In the robot's head, two upright metal plates stand 198 mm apart. This shelf goes between them, carries three small boxes and ties the plates together against a side push of 100 N.

Datum is the middle of the shelf's top face, x forward. The plates have M4 clearance holes at x = ±50, 20 mm below the top, reached from outside only. The boxes lie across:
- USB hub, 36 x 150 mm, at x = -47, screws 164 mm apart
- light controller, 40 x 130 mm, at x = 0, screws 144 mm apart
- amplifier, 38 x 80 mm, at x = 47, screws 94 mm apart

All use M4, and together they weigh 340 g. Below, 80 mm are free down to a computer. The shelf slides in from the front with the boxes already on it. 200 a year.

A channel does both jobs: its top carries the boxes, and its two legs lie flat against the plates and tie them.

It is cut and bent from 3 mm 5052 sheet, which takes the 4 mm inside bends without cracking and keeps weight low in the head. The boxes reach from 65 mm behind the middle to 66 mm ahead of it, so the shelf is 140 mm deep. The legs are 30 mm long, enough for a screw 20 mm down.

Nobody can hold a nut inside once the shelf is in place. So all ten screws go into self-clinching M4 nuts, pressed into 5.4 mm holes: four in the legs and six in the top. The widest pair, for the hub, still lies on the flat, clear of the bends.

The part in CadQuery (millimetres):

```python
"""Hub shelf."""

import cadquery as cq

SHEET, LIGHT_BEND = 3, 4  # bent brackets; the inside radius in aluminium
CLINCH = {4: (5.4, 7.9, 2)}  # self-clinching nuts: hole, body across, body high
SPINE_Y = 99
SHELF_DROP, SHELF_SCREW_DROP = 30, 20
SHELVES = {"Hub shelf": (80, 1190, 140)}  # middle, top, depth
UNITS = {"USB hub": ((33, 0), 150), "Light controller": ((80, 0), 130), "Amplifier": ((127, 0), 80)}  # middle, width


def across(x, y=0):
    return [(x, y), (-x, y)]


def unit_screws(name):
    (x, y), wide = UNITS[name]
    return [(x, y + s * (wide / 2 + 7)) for s in (1, -1)]


def channel(deep, drop):
    """A cross member between the spine plates, its top at 0."""
    outside = (
        cq.Workplane("XY", origin=(0, 0, -drop))
        .box(deep, 2 * SPINE_Y, drop, centered=(True, True, False))
        .edges("|X and >Z")
        .fillet(LIGHT_BEND + SHEET)
    )
    inside = (
        cq.Workplane("XY", origin=(0, 0, -drop))
        .box(deep, 2 * (SPINE_Y - SHEET), drop - SHEET, centered=(True, True, False))
        .edges("|X and >Z")
        .fillet(LIGHT_BEND)
    )
    return outside.cut(inside)


name = "Hub shelf"

middle, top, deep = SHELVES[name]
shelf_holes = (
    cq.Workplane("XZ")
    .pushPoints(across(deep / 2 - 20, -SHELF_SCREW_DROP))
    .circle(CLINCH[4][0] / 2)
    .extrude(SPINE_Y + 1, both=True)
)
unit_holes = (
    cq.Workplane("XY")
    .pushPoints([(x - middle, y) for unit in UNITS for x, y in unit_screws(unit)])
    .circle(CLINCH[4][0] / 2)
    .extrude(SHELF_DROP, both=True)
)

result = channel(deep, SHELF_DROP).cut(shelf_holes).cut(unit_holes)
```
